Upper part of a toy robot's foot, two per robot, 60,000 a year. Left and right feet use the same sole, turned end for end. Datum: the floor under the leg's axis; mm.

- Sole: its rim ends at height 2.8, reaching 12 inward, 33 outward and 41 fore and aft. Screws of 2 × 8 come up at (0, ±30) and (20.5, ±22.5) outward and lengthwise; heads bear at height 2, and the sole's posts end at 3.5.
- Leg: about 23 wide, 17 ahead and 16 behind, bottom at 6.6. It rolls about a lengthwise axis at height 15, at least 15° outward and 25° inward.
- Two 7.2 axles leave the leg fore and aft and rest on saddles of the sole, 7 wide, 19 to 24 from the leg's axis.

Assembly is upside down: cover over the leg, axles slid in from toe and heel, then the sole. The other leg is 36.4 away.

The assembly order shapes this piece. The axles arrive after the cover, so the well's end walls have slots that are open below, about 7.4 mm wide at the axle and wider toward the sole. The saddles then rise into them.

The well gives the leg its roll. On the outer side it is rounded and stands about 3 mm clear, which allows 18° outward; on the inner side it is left open, which allows 32°. Lengthwise it reaches 18.3 mm each way, about 1.3 mm more than the leg in front and 2.3 mm behind.

The outline follows the sole's rim and is the same at toe and heel, so one moulding serves both feet when turned round. Four bosses stand on the sole's posts and take the screws, so none shows from above.

White ABS with 1.6 mm walls, 1.5 mm round the well and 2.05 mm at the toe and heel caps, is moulded with the hollow side on the core. The slots lean a little, so the core forms them without slides. Toe and heel caps stand 0.45 mm proud.

CAD program (build123d, mm):

```python
"""Foot cover."""

import math
from bisect import bisect
from functools import cache
from itertools import accumulate
from build123d import *

BOTH = (1, -1)
WALL = 1.6
DRAFT = math.tan(math.radians(0.7))  # sides of the toe and heel caps
ANKLE_Z = 15
STEP = 0.45  # height of toe and heel caps
FOOT = [(1, -12, 4, 33.8, 42.1), (7, -11.7, 4.7, 32.4, 39.1), (13, -11, 5.4, 29.4, 34.6), (18, -9.6, 5.9, 24.4, 29.1), (21, -7, 6.2, 19, 24), (22.6, -2.8, 6.2, 14.6, 19.6),
        (23.2, 1.5, 6.2, 10.5, 14.5)]
FOOT_FULL = (3.1, 2.75)
SOLE_TOP = 2.8
WELL_X, WELL_Y, WELL_FULL, WELL_DRAFT = 14.3, 18.3, 3.1, math.tan(math.radians(1))  # at its floor; it follows the leg's section
TOE_LINE = [(-9, 22.8), (-2, 21.9), (8, 21.8), (18, 17.8), (26, 14.4), (30.9, 16), (30.4, 22.6), (25.8, 31.7), (17, 38.3), (5.5, 40), (-3, 38.7), (-8.1, 32.4)]
SOLE_SCREWS = [(x, s * y) for x, y in ((0, 30), (20.5, 22.5)) for s in BOTH]
AXLE_D = 7.2


def even(rows, count):
    """Rows at even steps on smooth curves through the given ones."""
    steps = [math.dist(a, b) for a, b in zip(rows, rows[1:])]
    rates = [[(v - u) / h for u, v in zip(a, b)] for a, b, h in zip(rows, rows[1:], steps)]
    slopes = [[(p * k + q * h) / (h + k) for p, q in zip(a, b)] for a, b, h, k in zip(rates, rates[1:], steps, steps[1:])]
    slopes = [[2 * r - s for r, s in zip(rates[0], slopes[0])], *slopes, [2 * r - s for r, s in zip(rates[-1], slopes[-1])]]
    run, out = [0, *accumulate(steps)], []
    for i in range(count):
        s = run[-1] * i / (count - 1)
        k = min(bisect(run, s), len(steps)) - 1
        h, t = steps[k], (s - run[k]) / steps[k]
        out.append([(1 + 2 * t) * (1 - t) ** 2 * a + t * (1 - t) ** 2 * h * p + t * t * (3 - 2 * t) * b + t * t * (t - 1) * h * q
                    for a, b, p, q in zip(rows[k], rows[k + 1], slopes[k], slopes[k + 1])])
    return out


def oval(angle, full):
    """A point of the unit oval: full = 2 is a circle, 5 nearly a square."""
    c, s = math.cos(angle), math.sin(angle)
    r = (abs(c) ** full + abs(s) ** full) ** (-1 / full)
    return r * c, r * s


def hoop(low, crest, high, half, full, points):
    """A whole section, from low to high one way and half to each side the other."""
    ovals = [oval(t, full[math.cos(t) > 0]) for t in (math.pi * (k + 0.5) / 2 / points for k in range(4 * points))]
    return [(crest + (high - crest if c > 0 else crest - low) * c, half * s) for c, s in ovals]


def inward(grid, inset, along, closed):
    """The grid moved square to its surface; the two end sections stay plane, square to the axis `along`."""
    last, n = len(grid) - 1, len(grid[0])

    def normal(i, j):
        before, after = ((j - 1) % n, (j + 1) % n) if closed else (max(j - 1, 0), min(j + 1, n - 1))
        return (grid[min(i + 1, last)][j] - grid[max(i - 1, 0)][j]).cross(grid[i][after] - grid[i][before]).normalized()

    middle = grid[last // 2]
    way = math.copysign(1, normal(last // 2, n // 2).dot(sum(middle, Vector()) / n - middle[n // 2]))
    moved = [[p + normal(i, j) * (way * inset) for j, p in enumerate(row)] for i, row in enumerate(grid)]
    for i in (0, last):
        level = sum(p.dot(along) for p in moved[i]) / n
        moved[i] = [p + along * (level - p.dot(along)) for p in moved[i]]
    return moved


def lofted(grid, inset=0, along=(0, 0, 1), closed=False):
    """A solid through rows of points, `inset` under their surface."""
    grid = [[Vector(p) for p in row] for row in grid]
    wires = []
    for row in inward(grid, inset, Vector(along), closed) if inset else grid:
        curve = Edge.make_spline(row, periodic=closed, parameters=list(range(len(row) + closed)))
        wires.append(Wire([curve] if closed else [curve, Edge.make_line(row[-1], row[0])]))
    return Solid.make_loft(wires)


@cache
def foot_skin(inset=0):
    return lofted([[(x, y, r[0]) for x, y in hoop(*r[1:], FOOT_FULL, 11)] for r in even(FOOT, 16)], inset, closed=True)


def block(x0, x1, y0, y1, z0, z1):
    return Solid.make_box(abs(x1 - x0), abs(y1 - y0), abs(z1 - z0), Plane((min(x0, x1), min(y0, y1), min(z0, z1))))


def cone(a, b, d, d_end=None):
    plane, length = Plane(a, z_dir=Vector(b) - Vector(a)), math.dist(a, b)
    return Solid.make_cone(d / 2, d_end / 2, length, plane) if d_end else Solid.make_cylinder(d / 2, length, plane)


def bore(x, z, y0, y1, d):
    return cone((x, y0, z), (x, y1, z), d)


def between(a, b):
    """A solid between two outlines of straight sides."""
    return Solid.make_loft([Wire.make_polygon(a), Wire.make_polygon(b)], ruled=True)


def corners(u0, u1, v0, v1, grow):
    (u0, u1), (v0, v1) = sorted((u0, u1)), sorted((v0, v1))
    return [(u0 - grow, v0 - grow), (u1 + grow, v0 - grow), (u1 + grow, v1 + grow), (u0 - grow, v1 + grow)]


def post(x0, x1, y0, y1, z0, z1, draft=DRAFT):
    """A block along z: true size at z0, and wider by its draft toward z1."""
    return between(*[[(x, y, z) for x, y in corners(x0, x1, y0, y1, draft * abs(z - z0))] for z in (z0, z1)])


def sleeve(*outlines):
    """A solid through closed smooth outlines."""
    return Solid.make_loft([Wire([Edge.make_spline([Vector(p) for p in o], periodic=True, parameters=list(range(len(o) + 1)))]) for o in outlines], ruled=True)


def grown(points, by):
    """An anticlockwise outline, moved outward."""
    ways = [(b[1] - a[1], a[0] - b[0]) for a, b in zip([points[-1], *points], [*points[1:], points[0]])]
    return [(u + by * p / math.hypot(p, q), v + by * q / math.hypot(p, q)) for (u, v), (p, q) in zip(points, ways)]


def take(*tools):
    """Cut these from the piece that is being built."""
    add(list(tools), mode=Mode.SUBTRACT)


def foot_well(grow=0):
    """The well for the leg: round on the outer side, and open to the inner."""
    outlines = []
    for z in (SOLE_TOP + WALL - 1.2 * grow, 28):
        out = grow + WELL_DRAFT * (z - SOLE_TOP - WALL)
        points = [Vector((WELL_X + out) * c, (WELL_Y + out) * s, z) for c, s in (oval(math.pi * k / 16, WELL_FULL) for k in range(-8, 9))]
        curve = Edge.make_spline(points, tangents=[(1, 0, 0), (-1, 0, 0)])
        outlines.append(Wire([curve, *Wire.make_polygon([points[-1], points[-1] - (30, 0, 0), points[0] - (30, 0, 0), points[0]], close=False).edges()]))
    return Solid.make_loft(outlines, ruled=True)


def axle_slots(grow=0):
    """Slots in the well's end walls, open below through its floor; they lean, as the core that forms them shuts on the cavity."""
    r, lean, reach = AXLE_D / 2 + 0.08 + grow, 0.06 * ANKLE_Z, WELL_Y - 3.1
    with BuildPart() as slots:
        for s in BOTH:
            add([bore(0, ANKLE_Z, s * 15, s * 21.5, 2 * r), between(*[[(x, s * y, z) for x, z in ((-r - lean, 0), (r + lean, 0), (r, ANKLE_Z), (-r, ANKLE_Z))] for y in (15, 21.5)])])
        take(post(-9, 9, -reach, reach, -1, 25, 0.06))
    return slots.part.solids()


@cache
def make_foot_cover():
    caps = [sleeve(*[[(x, s * y, z) for x, y in grown(TOE_LINE, -DRAFT * z)] for z in (3.5, 26)]) for s in BOTH]
    with BuildPart() as room:
        add(foot_skin(WALL))
        take(foot_well(1.5))
        take(*[cone((x, y, SOLE_TOP + 0.7), (x, y, 25), 4.1, 5) for x, y in SOLE_SCREWS])
    with BuildPart() as cover:
        add(foot_skin() & block(-30, 50, -50, 50, SOLE_TOP, 30))
        add([cap & foot_skin(-STEP) for cap in caps])
        take(room.part)
        take(foot_well(), *axle_slots())
        take(*[cone((x, y, SOLE_TOP), (x, y, SOLE_TOP + 12.2), 1.68, 1.4) for x, y in SOLE_SCREWS])
    return cover.part


result = make_foot_cover()
```
